The outer end of a board loader's base needs a cross member, 200 a year, that stands on two levelling feet and carries one end of a rack conveyor. Measure from the base's outer end face, its middle plane and its top, which lies 80 mm above the underside. The feet's M16 stems stand 18 mm in and 221 mm either side of the middle. Each turns in a threaded block of 28 x 34 x 20 mm, fixed inside the member on its floor, and at the lowest setting reaches 40 mm above the top. The conveyor's tie, 30 mm wide, lies on top with M6 holes 25 mm in and 145 mm either side. Side members 80 mm high meet the inner face, their outer sides 477 mm apart. A 100 kg rack can rest wholly on this tie. The hall is dry.

The member has to be hollow for the foot blocks and as high as the side members, so it is sawn from 40 x 80 mm box tube in S235 with a 3 mm wall, 477 mm long. The 40 mm width supports the tie to within 4 mm of its inner edge, where the tube's corner rounds off, and the 34 mm inside takes the 28 mm blocks.

Stress doesn't set the size. Half the rack, 490 N, acts 76 mm inside each foot: 37 N m on a section modulus of about 14 cm³ gives 3 MPa.

Holes of 17 mm pass through both the lower and the upper wall, because the stems come out on top when the machine is lowered. A 3 mm wall holds only three turns of M6. The tie's screws therefore go into rivet nuts, in 9.1 mm holes countersunk 0.8 mm so that the tie lies flat.

The part in build123d (millimetres):

```python
"""Conveyor end tube. The origin is the tube's centre: the base's outer end face lies at x = -20, its top at z = 40."""

from build123d import *

Z = Vector(0, 0, 1)
LOW = (Align.CENTER, Align.CENTER, Align.MIN)
CUT = Mode.SUBTRACT
SIDES = (-1, 1)
CLEAR = {3: 3.4, 4: 4.5, 5: 5.5, 6: 6.6, 8: 9, 10: 11, 16: 17}
SKIN = 1.5
RIVET_NUT, RIVET_SINK = {4: (6.1, 10.5, 5), 5: (7.1, 11.5, 6), 6: (9.1, 13, 6.5)}, 0.8  # for tube walls: hole, length and thread as set; depth of the head
BASE_L = 890
DEPTH = 480
TOWER_W = 508
BASE_Z = 120
DECK_Z = 200
MID = DEPTH / 2
BASE_W, BASE_H = 40, DECK_Z - BASE_Z
TUBE_WALL = 3
TUBE_R = 4
FOOT_IN, FOOT_HALF = 18, 221
RAIL_L = BASE_L - TOWER_W
TIE_W = 30
TIE_X = (TIE_W / 2, RAIL_L - 25)  # middles of the conveyor's two ties, from its inner end
MOUNT_Y = 145


def aim(at, way, across=None):
    """The place at a point, with its z axis along way."""
    return Location(Plane(origin=at, x_dir=across, z_dir=way))


def pegs(points, way, d, length, mode=Mode.ADD):
    with Locations(*[aim(p, way) for p in points]):
        Cylinder(d / 2, length, align=LOW, mode=mode)


def holes(points, way, d, depth):
    pegs(points, way, d, depth, CUT)


def cones(points, way, d0, d1, depth):
    with Locations(*[aim(p, way) for p in points]):
        Cone(d0 / 2, d1 / 2, depth, align=LOW, mode=CUT)


def box_tube(plane, w, h, length):
    with BuildSketch(plane, mode=Mode.PRIVATE) as section:
        RectangleRounded(w, h, TUBE_R)
        RectangleRounded(w - 2 * TUBE_WALL, h - 2 * TUBE_WALL, TUBE_R - TUBE_WALL, mode=CUT)
    extrude(section.sketch, amount=length)


def nut_seats(points, way, size):
    """Countersunk holes for rivet nuts, in one wall of a tube."""
    hole = RIVET_NUT[size][0]
    holes(points, way, hole, TUBE_WALL)
    cones(points, way, hole + 2 * RIVET_SINK, hole, RIVET_SINK)


def base_end_tube():
    """Closes an end of the base and takes two feet; +x is inward."""
    with BuildPart() as tube:
        box_tube(Plane.XZ.offset(SKIN - MID), BASE_W, BASE_H, DEPTH - 2 * SKIN)
        holes([(FOOT_IN - BASE_W / 2, s * FOOT_HALF, BASE_H / 2) for s in SIDES], -Z, CLEAR[16], BASE_H)
    return tube.part


with BuildPart() as tube:
    add(base_end_tube())
    nut_seats([(RAIL_L - TIE_X[1] - BASE_W / 2, s * MOUNT_Y, BASE_H / 2) for s in SIDES], -Z, 6)

result = tube.part
```
